A linear carriage needs 100,000 wipers a year that keep dust and fine chips out along the rail's whole outline, with a small share of a 3 N drag limit, and that also act as the spring pressing a plastic end cap onto the steel body. From body end face, centre plane and mounting face, the space runs from 9.8 to 11.39 mm, 19.9 out and up to 23.7 high (26 within 12.4 of the centre); 4 mm screws, 11.4 out and 5.6 high, stop on the steel and fix the cover plate, whose 3.61 mm collars project 3.35 high at the centre and 7.3 high, 16.25 out. The rail is 20 wide from height 9.25, with a groove to 6.2 out centred at 17 and tracks of 2.08 radius at its edges, and side lips end against the wiper at height 24.

Both jobs want a soft, oil-resistant rubber: a polyester elastomer of 75 Shore A, injection moulded and parted at its outer face and the lip's tip.

The sheet is 1.59 mm thick and fills the space between cap and plate. Its lip slants outward, from 0.55 mm clear of the rail at the root to 0.25 mm of grip at the tip. A groove behind it, 0.6 mm wide at its floor, gives it room to bend, so it follows the outline without pressing hard.

Round each screw an 8.6 mm pad stands 0.4 mm proud. The screws fix the plate's distance, so the pad is squeezed by 0.4 of 1.99 mm, about 20%, whatever the tightening torque. That squeeze holds the cap. Small dams, 0.4 mm thick, shut the wedge under the lip where the side lips end. Holes pass the screws and the plate's collars.

The part in CadQuery (millimetres):

```python
"""End seal. Wiper between cap and plate. Its thin lip follows the rail's outline and slants outward."""

from math import cos, radians
import cadquery as cq

RAIL_W, RAIL_H, GUIDE_H = 20, 20.75, 30
RAIL_TOP = GUIDE_H - RAIL_H
RAIL_CHAMFER, WAIST_Y, GROOVE_FLOOR, GROOVE_MOUTH = 0.5, 6.2, 3.4, 3.55  # the rail's side grooves
SEAL_GRIP = 0.25
PLAY = 0.1
BALL_D = 4
TRACK_R = 2.08
CONTACT = 45
MID_Z = 17
ROW = 3.1
LOAD_Y = RAIL_W / 2
TRACK_SHIFT = (TRACK_R - BALL_D / 2) * cos(radians(CONTACT))
M3 = 3
SCREW_Y = 11.4
SCREW_Z = 5.6
SCREWS = [(-SCREW_Y, SCREW_Z), (SCREW_Y, SCREW_Z)]
LIP_Z = 7
HEEL_Y = 11.3
SHEET = 0.61
PLATE_X = 12
PLATE_BACK = PLATE_X - SHEET
PORT_Z = 3.35
PLATE_Y = 19.4
CORNER_R = 0.4
FIXINGS = [(-16.25, 7.3), (16.25, 7.3)]  # the cover plate's M3 threads for added wipers and bellows; their collars pass through here
FACE_THREADS = [(0, PORT_Z), *FIXINGS]
SEAL_X, GROOVE_X, WIPER_X, GROOVE_W = 9.8, 10.4, 11.2, 0.6
WIPER_FACE, WIPER_BACK = [(SEAL_X, 0.55), (WIPER_X, -SEAL_GRIP)], [(GROOVE_X, 0.9), (WIPER_X, 0.15)]
PAD_D, PAD_H, DAM_T = 8.6, 0.4, 0.4  # the seal's pads under the screws, and its dams
COLLAR_D = M3 + SHEET
CAP_BOTTOM = 0.3
CAP_TOP = 25.3
RIM_END_Y = 12.4
RIM_Z = 23.7
SHOULDER_D = 4
SCREW_HOLE = SHOULDER_D + 2 * PLAY


def mirrored(half):
    """A whole outline from its +y half."""
    return [*half, *[(-y, z) for y, z in reversed(half)]]


def placed(outline, x):
    """An outline in (y, z), set at x."""
    return outline.moved(cq.Location(cq.Plane.named("YZ", (x, 0, 0))))


def rail_section(gap):
    """The rail's outline in (y, z), grown by gap."""
    corners = mirrored([(LOAD_Y - RAIL_CHAMFER, RAIL_TOP), (LOAD_Y, RAIL_TOP + RAIL_CHAMFER), (LOAD_Y, MID_Z - GROOVE_MOUTH),
                        (WAIST_Y, MID_Z - GROOVE_FLOOR), (WAIST_Y, MID_Z + GROOVE_FLOOR), (LOAD_Y, MID_Z + GROOVE_MOUTH),
                        (LOAD_Y, GUIDE_H)])
    track_y, track_z = LOAD_Y + TRACK_SHIFT, ROW - TRACK_SHIFT
    tracks = [(y, MID_Z + z) for y in (-track_y, track_y) for z in (-track_z, track_z)]
    rail = cq.Sketch().polygon([*corners, corners[0]]).push(tracks).circle(TRACK_R, mode="s").reset()
    return rail.faces().val().outerWire().offset2D(gap, "intersection")[0]


def rail_room(*stations):
    """The room round the rail, through stations of (x, gap)."""
    sections = [placed(rail_section(gap), x) for x, gap in stations]
    return cq.Workplane("YZ").newObject(sections).toPending().loft(ruled=True)


def groove_outline():
    """The outer wall of the groove behind the seal's lip, in (y, z)."""
    return rail_section(WIPER_BACK[0][1]).offset2D(GROOVE_W, "arc")[0]


def groove_block(x, length):
    """All within the groove's outer wall, from x along the rail."""
    return cq.Workplane("YZ").newObject([placed(groove_outline(), x)]).toPending().extrude(length)


def seal_groove():
    """The room behind the seal's lip, and in front of its tip."""
    return groove_block(GROOVE_X, PLATE_BACK - GROOVE_X).cut(rail_room(*WIPER_BACK))


opening, groove = rail_room(*WIPER_FACE), seal_groove()

base = cq.Workplane("XY", origin=(SEAL_X, 0, CAP_BOTTOM))
seal = (
    base.box(PLATE_BACK - SEAL_X, 2 * PLATE_Y, RIM_Z - PLAY - CAP_BOTTOM, centered=(False, True, False))
    .edges("|X and >Z")
    .fillet(CORNER_R)
    .union(base.box(PLATE_BACK - SEAL_X, 2 * (RIM_END_Y - PLAY), CAP_TOP - CAP_BOTTOM, centered=(False, True, False)))
)

# Two pads, drawn free: squeezed under the screw heads, they are the springs that hold the cap on the body
pads = (
    cq.Workplane("YZ", origin=(SEAL_X, 0, 0))
    .pushPoints(SCREWS)
    .circle(PAD_D / 2)
    .extrude(-PAD_H)
    .cut(groove_block(SEAL_X, -PAD_H))
)

holes = (
    cq.Workplane("YZ", origin=(PLATE_BACK, 0, 0))
    .pushPoints(SCREWS)
    .circle(SCREW_HOLE / 2)
    .extrude(-PLATE_BACK)
    .pushPoints(FACE_THREADS)
    .circle(COLLAR_D / 2)
    .extrude(-PLATE_BACK)
)

# Dams shut the wedge under the lip where the side lips end
dams = (
    cq.Workplane("XY", origin=(0, 0, MID_Z + LIP_Z))
    .polyline([(SEAL_X, LOAD_Y), (WIPER_X, LOAD_Y), (SEAL_X, HEEL_Y)])
    .close()
    .extrude(DAM_T / 2, both=True)
    .mirror("XZ", union=True)
)

result = seal.union(pads).cut(holes).cut(opening).union(dams).cut(groove)
```
